- Job: carries one corner of a laser marking machine's frame inside a welded leg, and ties the two frame members together there.
- Datum: the frame's outer corner, at its underside.
- Above: two 80 × 80 aluminium profiles meet in a mitre. Each has slots 20 and 60 mm from its outer face, 8.2 wide and 14 deep, for M8 nuts.
- Outside: a 3 mm steel skin is folded round the corner against both outer faces, with a flat that cuts 14 mm off each side. At this level the skin ends 117 mm from the corner.
- Below: a foot's stud at (28, 28) rises to 15 mm under the profiles.
- Load: 700 N, when the machine rocks on two legs.
- Dry workshop; 600 a year.

The shelf must pass 700 N from the profiles into the skin and hold the mitre shut. I cut it by laser from S235, because it is welded to a steel skin and needs no bend.

It is an L with arms 114 long and 80 wide. The width covers both slots of each profile. The length stops 3 mm short of the skin's edge and leaves room for the weld. The corner is cut off at 14 mm to follow the skin's flat.

Four 9 mm holes stand 100 mm from the corner, two under each profile. There both slots are clear of the mitre, so a nut has full lips to pull on. Two screws in each member make the shelf the corner's tie plate.

At 4 mm thick, an M8 × 16 screw reaches 12 mm into the 14 mm slot without touching its floor. The plate also stays 11 mm above the stud.

CAD program (CadQuery, mm):

```python
"""Leg shelf."""

import cadquery as cq

CLEAR = {3: 3.4, 4: 4.5, 5: 5.5, 6: 6.6, 8: 9, 12: 13}
CELL = 40
LEG_CHAMFER = 14
LEG_ARM = 120
LEG_SHELF_T = 4
LEG_BOLTS = [(100, 20), (100, 60), (20, 100), (60, 100)]

arm, wide, c = LEG_ARM, 2 * CELL, LEG_CHAMFER
part = (
    cq.Workplane("XY")
    .polyline([(c, 0), (arm - 6, 0), (arm - 6, wide), (wide, wide), (wide, arm - 6), (0, arm - 6), (0, c)])
    .close()
    .extrude(-LEG_SHELF_T)
)
for x, y, radius in [(c, 0, 4), (arm - 6, wide, 4), (wide, wide, 6), (wide, arm - 6, 4), (0, c, 4)]:
    corner = cq.selectors.NearestToPointSelector((x, y, -LEG_SHELF_T / 2))
    part = part.edges("|Z").edges(corner).fillet(radius)

result = (
    part.faces(">Z")
    .workplane(origin=(0, 0, 0))
    .pushPoints(LEG_BOLTS)
    .hole(CLEAR[8])
)
```
